- The turning top of a robot arm's base: it clamps the bearing's inner race and carries the shoulder.
- Datum: the turning axis; x and y as below, in mm.
- Inner race beneath: bore 75, outside 82. Four M3 cap screws, heads Ø5.5, stand on a Ø72 circle at any angle.
- A fixed ring with a bore of 84 lies in the same plane.
- Shoulder bracket on top, raised 1.5 by a riser plate under its floor: four M3 bolts at x -30.1 and 9.9, y 3.5 and 13.5. It covers x -39 to 19 from y -8.5, and x -29 to 9 from y -13.5; its wall reaches y = 23.5 between x -32 and 12.
- A flat lead of three 1.3 wires runs along y over (13, 30.5) and is to be held there by a 2.5 x 1 cable tie.
- Load: 2.5 N m about y when the shoulder stalls.
- Quantity: 1,000 a year.

Race screws and shoulder bracket compete for the same face. With the race screws on the axes, one head would lie under the bracket's floor; at 45° one would lie partly under its wall. Turned to 31°, all four heads stand clear and can be reached with a key.

The disc is 2 mm 5052-H32 aluminium, laser-cut and anodised. Its weakest section runs through the bolts at x = -30, where about 45 mm of width is left between holes. All of the shoulder's 2.5 N m there gives 2500 / (45 × 2² / 6) = 83 MPa, under half the yield.

The outside, 82 mm, matches the inner race and runs 1 mm inside the fixed ring.

Two slots of 2 x 3.2 mm take the cable tie. The bridge between them is 4.4 mm, just wider than the 3.9 mm lead, so the tie holds the lead flat.

CAD program (FreeCAD, mm):

```python
"""Upper disc."""

import FreeCAD as App
import Part
from FreeCAD import Vector
from math import cos, radians, sin

SHEET = 2
M3 = 3
M3_HOLE = 3.4
SERVO_OFF = 10.1  # output from the middle of the case
HORN_TOP = 17
DISC_D = 82
RACE_BORE = 75
INNER_PCD = RACE_BORE - M3
INNER_ANGLE = 31
LEAD_TIE, LEAD_BRIDGE, LEAD_SLOT = (13, 30.5), 4.4, (2, 3.2)  # holds the shoulder's lead on the disc, outside the fork
TAB_Y = -17
FLOOR_GRID, FLOOR_STEP = 10, 15  # squares of holes in the shoulder bracket's floor; the outermost four take the bolts
FORK_W = 55  # the arm's U bracket, which straddles the shoulder bracket
EAR_Y = SHEET + HORN_TOP - FORK_W / 2  # a servo's ears in its fork
CRADLE_Y = EAR_Y - TAB_Y


def polar(r, angle):
    return r * cos(radians(angle)), r * sin(radians(angle))


def four(pcd, start=0):
    """Four places on a circle."""
    return [polar(pcd / 2, start + 90 * k) for k in range(4)]


def corners(dx, dy, x=0, y=0):
    """The corners of a rectangle about (x, y)."""
    return [(x + i * dx / 2, y + j * dy / 2) for i in (-1, 1) for j in (-1, 1)]


SHOULDER_BOLTS = corners(2 * FLOOR_STEP + FLOOR_GRID, FLOOR_GRID, -SERVO_OFF, CRADLE_Y)


def holes(places, d):
    """Round holes through the sheet."""
    return [Part.makeCylinder(d / 2, SHEET, Vector(x, y, 0)) for x, y in places]


def slot(x, y):
    """A slot for the lead's tie, with rounded corners, about (x, y)."""
    w, h = LEAD_SLOT
    box = Part.makeBox(w, h, SHEET, Vector(x - w / 2, y - h / 2, 0))
    return box.makeFillet(0.3, [e for e in box.Edges if e.BoundBox.ZLength > SHEET / 2])


disc = Part.makeCylinder(DISC_D / 2, SHEET)
cuts = holes(four(INNER_PCD, INNER_ANGLE) + SHOULDER_BOLTS, M3_HOLE)
for side in (-1, 1):
    cuts.append(slot(LEAD_TIE[0] + side * (LEAD_BRIDGE + LEAD_SLOT[0]) / 2, LEAD_TIE[1]))
disc = disc.cut(cuts)

result = disc
Part.show(result)
```
